Two small wheels steer a hand-pushed trolley. They run side by side on one cross axle through the foot of a vertical steering pin.

- Steering pin: 45 diameter, with a 25 mm cross hole through its axis and an M8 set screw coming up from below to the hole.
- Wheels: bore 20 on ball bearings, hubs 44 long, middles 50 either side of the steering axis.
- The wheels must come off with simple tools.
- Load up to 0.8 kN, which one wheel may take alone at a floor joint.
- Quantity: 60 a year.

The axle is turned from C45 bar, one journal in each set-up. Its middle is 25 mm in diameter, a sliding fit in the steering pin, and 56 long. That is exactly the distance between the hubs' inner faces, so its shoulders set the wheel spacing without loose spacers.

The journals are 20 mm. A circlip outside each hub keeps the wheel on, with 0.4 mm of play, and each end runs 4 mm past its groove. Overall length is 155.4.

A groove 8.5 wide and 22 in diameter runs round the middle. The M8 set screw's tip sits in it, so the axle cannot slide out sideways, and it needs no particular angle when fitted.

With 0.8 kN on one wheel, the bending at the shoulder is 0.8 x 22 = 17.6 N m. On a 20 mm journal that is 22 MPa.

The part in build123d (millimetres):

```python
"""Rear axle."""

import math
from build123d import *

REAR_TRACK = 100
SLIP = 0.02
LEAD = 0.5
CIRCLIP = {16: (1, 15.2, 3.7, 2.2), 20: (1.2, 19, 4, 2.6), 25: (1.2, 23.9, 4.4, 3), 35: (1.5, 33, 5.6, 3.9)}  # DIN 471: thickness, groove, lug, back
PIN_END, END_PLAY = 4, 0.4  # beyond a circlip's groove; beside the circlip at a turned face
B6204 = (20, 47, 14)
WHEEL_HUB = 44
KING_D = 45
REAR_AXLE_D = 25
AXLE_GROOVE_D = 22
AXLE_GROOVE_W = 8.5
CUT = Mode.SUBTRACT


def half_section(*points):
    """Half of a round piece's section, from (radius, z) corners."""
    return Face(Wire.make_polygon([(r, 0, z) for r, z in points]))


def clip_groove(d, z):
    """Section of a DIN 471 groove that begins at z and runs away from z = 0."""
    thick, groove = CIRCLIP[d][:2]
    far = z + math.copysign(thick + 0.1, z)
    return half_section((groove / 2, z), (d, z), (d, far), (groove / 2, far))


def past_clip(d, play=END_PLAY):
    return play + CIRCLIP[d][0] + 0.1 + PIN_END


d, outer = B6204[0], (REAR_TRACK + WHEEL_HUB) / 2
with BuildPart() as axle:
    Cylinder((REAR_AXLE_D - SLIP) / 2, REAR_TRACK - WHEEL_HUB)
    chamfer(axle.edges().filter_by(GeomType.CIRCLE), LEAD)
    Cylinder((d - SLIP) / 2, 2 * (outer + past_clip(d)))
    ends = axle.edges().group_by(Axis.Z)
    chamfer(ends[0] + ends[-1], 2 * LEAD)
    for side in (-1, 1):
        revolve(clip_groove(d, side * (outer + END_PLAY)), Axis.Z, mode=CUT)
    revolve(half_section(*[(r / 2, z * AXLE_GROOVE_W / 2) for r, z in ((AXLE_GROOVE_D, -1), (KING_D, -1), (KING_D, 1), (AXLE_GROOVE_D, 1))]), Axis.Z, mode=CUT)  # takes the set screw's tip

result = axle.part
```
